Three motors behind a robot's elbow need protection from rinse water. Origin on the elbow axis (y), x forward, z up, in mm.

Two motors, 80 square, lie along x at y 0. One is at z 115 and ends at x −415; the other is at z 25 and ends at −369. The third, 130 square, lies on the elbow axis and ends at y −182. Only its rear part is yours; a splash plate covers the front, screwed to you with M4 at (x, z) (−13, 5) and (−25, 165).

The elbow's drum and its reducer, up to 150 in radius, stand in your +y side. The lower arm swings past at y 110.

A flat lid at x −418 carries you on M5 screws at y ±68, z −22, 82 and 186. The motors along x are serviced through it. Customers also want three M5 accessory points on the −y side. 300 a year.

The shell has to wrap two motors lying one way and a third lying across them. That gives a box with a deep rounded lobe, which folded sheet would need many seams to follow. A cored sand casting in A356 makes it in one piece, open at the front, and 300 a year repay the pattern.

Walls are 5 mm, except at the rear: that one is cast 14 mm thick and keeps 8 to 11 mm for the lid's threads once it is milled. The top bends steeply down at y 78. A core that bent there too would thin it to 3.3 mm, too little to fill surely in sand, so the core bends at y 75, which keeps 5 mm. The side wall stands at y −190, which leaves 3 mm to the end of the cross motor. The other side ends at y 96, 14 mm short of the lower arm, and is cut out 9 mm clear of the drum.

The rear face is milled flat for the lid, with a hatch of 122 × 200 mm for the two motors along x. Each accessory hole has a 2 mm boss inside. The spot face outside takes 2 mm away again, so the thread keeps the full 5 mm. The holes go right through, so an M5 × 6 screw set in thread locker closes each one until it is used. Paint protects the outside.

The lobe's floor lies 26 mm below the sill at the open front. Without a drain, rinse water that gets in would stand there, and run onto the two rear motors when the front is raised. So a 10 mm hole goes down through the floor at its lowest point, x −132, y −20.

The model, in build123d:

```python
"""Rear cover."""

import math
from typing import NamedTuple
from build123d import *

DRAFT = 1.5
SPOT = 2
POINT = math.tan(math.radians(20))  # height of a 140 degree drill point, a radius
PITCH = {3: 0.5, 4: 0.7, 5: 0.8, 6: 1, 8: 1.25, 10: 1.5, 12: 1.75, 16: 2, 20: 2.5}


def up(x=0, y=0, z=0):
    return Plane((x, y, z), (1, 0, 0), (0, 0, 1))


def down(x=0, y=0, z=0):
    return Plane((x, y, z), (1, 0, 0), (0, 0, -1))


def near(x=0, y=0, z=0):
    return Plane((x, y, z), (1, 0, 0), (0, -1, 0))


def far(x=0, y=0, z=0):
    return Plane((x, y, z), (1, 0, 0), (0, 1, 0))


def back(x=0, y=0, z=0):
    return Plane((x, y, z), (0, 1, 0), (-1, 0, 0))


def grid(x, y):
    return (x, y), (-x, y), (-x, -y), (x, -y)


def corners(*points):
    """Wheels that round the corners (x, y, r) of an anticlockwise polygon."""
    wheels = []
    for before, (x, y, r), after in zip(points[-1:] + points[:-1], points, points[1:] + points[:1]):
        a, b = (Vector(p[0] - x, p[1] - y).normalized() for p in (before, after))
        centre = Vector(x, y) + (a + b).normalized() * (r / math.sin(math.radians(a.get_angle(b)) / 2))
        wheels.append((centre.X, centre.Y, math.copysign(r, b.cross(a).Z)))
    return tuple(wheels)


def box(x0, x1, y0, y1, r):
    return corners((x0, y0, r), (x1, y0, r), (x1, y1, r), (x0, y1, r))


def centred(w, h, r):
    return box(-w / 2, w / 2, -h / 2, h / 2, r)


def inset(wheels, by):
    return tuple((x, y, r - by) for x, y, r in wheels)


def belt_arcs(wheels):
    """Start, middle and end of the belt's arc on each wheel."""
    normals = [math.atan2(b[1] - a[1], b[0] - a[0]) - math.acos((a[2] - b[2]) / math.dist(a[:2], b[:2])) for a, b in zip(wheels, wheels[1:] + wheels[:1])]
    arcs = []
    for (x, y, r), start, end in zip(wheels, normals[-1:] + normals[:-1], normals):
        sweep = (end - start) % math.tau if r > 0 else -((start - end) % math.tau)
        arcs.append([(x + r * math.cos(start + sweep * f), y + r * math.sin(start + sweep * f)) for f in (0, 0.5, 1)])
    return arcs


def outline(wheels):
    if len(wheels) == 1:
        return Face(Wire.make_circle(wheels[0][2], up(*wheels[0][:2])))
    arcs, edges = belt_arcs(wheels), []
    for arc, following in zip(arcs, arcs[1:] + arcs[:1]):
        edges.append(Edge.make_three_point_arc(*arc))
        if math.dist(arc[2], following[0]) > 1e-4:
            edges.append(Edge.make_line(arc[2], following[0]))
    return Face(Wire(edges))


def polygon(points):
    """A face through points (x, y), or (x, y, r) for a rounded corner."""
    face = Face(Wire.make_polygon([p[:2] for p in points]))
    for x, y, r in (p for p in points if len(p) > 2):
        face = face.fillet_2d(r, [face.vertices().sort_by_distance((x, y, 0))[0]])
    return face


def spun(points, on=Plane.XY):
    """A profile (radius, height) turned about the normal of a plane."""
    return Solid.revolve(Plane.XZ * polygon(points), 360, Axis.Z).moved(on.location)


def prism(wheels, z0, z1, on=Plane.XY):
    return Solid.extrude(outline(wheels), (0, 0, z1 - z0)).moved(on.location * Pos(0, 0, z0))


def slab(wheels, parting, above, below=0, edge=0, draft=DRAFT):
    """An outline drawn from the parting plane to one or both sides, with draft and rounded end edges."""
    halves = []
    for height, way in ((above, 1), (below, -1)):
        if height:
            half = Solid.extrude_taper(outline(wheels), Vector(0, 0, height), draft)
            if edge:
                half = half.fillet(edge, half.edges().group_by(Axis.Z)[-1])
            halves.append(half if way > 0 else half.mirror(Plane.XY))
    whole = halves[0].fuse(halves[1]) if len(halves) > 1 else halves[0]
    return whole.moved(parting.location)


class Pad(NamedTuple):
    """A face, pocket or window inside an outline."""
    name: str
    on: Plane
    wheels: tuple
    depth: float = 0
    above: float = 0

    def solids(self):
        return [prism(self.wheels, -self.depth, self.above, self.on)]


class Holes(NamedTuple):
    """kind: drill, ream, spot (flat bottom) or tap (depth is the full thread; the core hole goes three pitches further)."""
    name: str
    on: Plane
    spots: tuple
    d: float
    depth: float
    kind: str = "drill"
    above: float = 0
    fine: float = 0

    @property
    def pitch(self):
        return self.fine or PITCH[self.d]

    @property
    def core(self):
        return round(self.d - self.pitch + 0.001, 1) if self.kind == "tap" else self.d

    @property
    def drilled(self):
        return self.depth + (3 * self.pitch if self.kind == "tap" else 0)

    def places(self, lift=0):
        return [self.on.location * Pos(x, y, lift) for x, y in self.spots]

    def solids(self):
        r, core = self.d / 2, self.core / 2
        step = [(core, -self.depth), (r, -self.depth)] if self.kind == "tap" else []
        tip = 0 if self.kind == "spot" else core * POINT
        hole = spun([(0, -self.drilled - tip), (core, -self.drilled), *step, (r, self.above), (0, self.above)])
        return [hole.moved(at) for at in self.places()]


def tapped(name, on, spots, d, depth, **more):
    return Holes(name, on, spots, d, depth, "tap", **more)


def faced(holes, above, d=24):
    """Holes in a cast wall, each with its spot face."""
    return [Holes(f"face for the {holes.name}", holes.on, holes.spots, d, 0, "spot", above), holes]


def machine(features):
    """Cuts the features from the part that is being built."""
    for feature in features:
        add(feature.solids(), mode=Mode.SUBTRACT)


ELBOW_R = 150
COVER_WALL = 5
COVER_PARTING = -20
COVER_REAR = -418
COVER_ROWS = ((-190, 198, -372, -62, -210), (-105, 228, -421, -66, -216), (COVER_PARTING, 240, -424, -70, -220), (78, 228, -421, -66, -216), (96, 208, -398, -62, -210))
COVER_FACE = back(COVER_REAR, 0, 82)
COVER_STEP, COVER_STEP_Y = box(-368, -285, -260, -195, 6), -125  # recess in the top edge, seen from the far side
COVER_LID = centred(150, 240, 14)
COVER_TAPS = tapped("lid screws", COVER_FACE, grid(68, 104) + ((68, 0), (-68, 0)), 5, 12)
APRON_TAPS = tapped("apron screws", near(0, COVER_ROWS[0][0]), ((-13, 5), (-25, 165)), 4, COVER_WALL + 0.5)
COVER_BOSS_R, COVER_BOSS_H = 9, 2  # inside, behind each accessory hole
COVER_SCREW_TAPS = tapped("accessory holes", APRON_TAPS.on.offset(-SPOT), ((-283, 63), (-235, 50), (-235, -29)), 5, COVER_WALL + COVER_BOSS_H - SPOT + 0.5)
COVER_SCREW_CUTS = faced(COVER_SCREW_TAPS, 4, 11)  # spot faces under the blanking screws
COVER_DRAIN = Holes("drain", down(-132, COVER_PARTING, -206), ((0, 0),), 10, 8, above=2)  # at the lobe's lowest point
COVER_CUTS = [Pad("lid face", COVER_FACE, inset(COVER_LID, -1), above=7), Pad("hatch", COVER_FACE, centred(122, 200, 11), depth=16), COVER_TAPS, APRON_TAPS, *COVER_SCREW_CUTS, COVER_DRAIN]


def cover_body(wall):
    sections = []
    for k, (y, top, rear, belly, lobe) in enumerate(COVER_ROWS):
        shift = (k == 0) - (k == len(COVER_ROWS) - 1) - 0.6 * (k == len(COVER_ROWS) - 2)  # the core bends 3 mm before the top does, which keeps the wall's thickness on the steep side
        side = corners((rear + 2.8 * wall, belly + wall, 18 - wall), (-228 + (lobe + 210) + wall, belly + wall, 10 + wall), (-222 + (lobe + 210) + wall, lobe - 8 + wall, 105 - wall),
                       (70, lobe + 52 + wall, 10), (70, top + 4 - wall, 10), (rear + 2.8 * wall, top - 8 - wall, 18 - wall))
        sections.append((near(0, y + shift * wall) * outline(side)).outer_wire())
    return (Solid.make_loft(sections, ruled=True) - slab(inset(COVER_STEP, -wall), far(0, COVER_STEP_Y - 70), 70 + wall, edge=3)).solid()


def cover_outside():
    return cover_body(0).fuse(slab(((-220, -50, 5), (-220, 46, 5)), APRON_TAPS.on.offset(-1), 3, edge=1.5, draft=10))  # with the rib that carries the lobe's edge on


def cover_inside():
    wall = APRON_TAPS.on.offset(1 - COVER_WALL)
    return cover_body(COVER_WALL).cut(*[slab(((x, y, COVER_BOSS_R),), wall, 0, COVER_BOSS_H + 1, draft=20) for x, y in COVER_SCREW_TAPS.spots])


def cover_prints():
    """What the core takes away at the open front, and round the elbow's reducer."""
    return [slab(corners((14, -240, 8), (90, -240, 8), (90, 262, 8), (-24, 262, 8)), near(0, COVER_PARTING), 190, 136),
            slab(((0, 0, ELBOW_R + 9),), far(0, 60), 70)]


with BuildPart() as cover:
    add(cover_outside())
    add([cover_inside(), *cover_prints()], mode=Mode.SUBTRACT)
    machine(COVER_CUTS)

result = cover.part
```
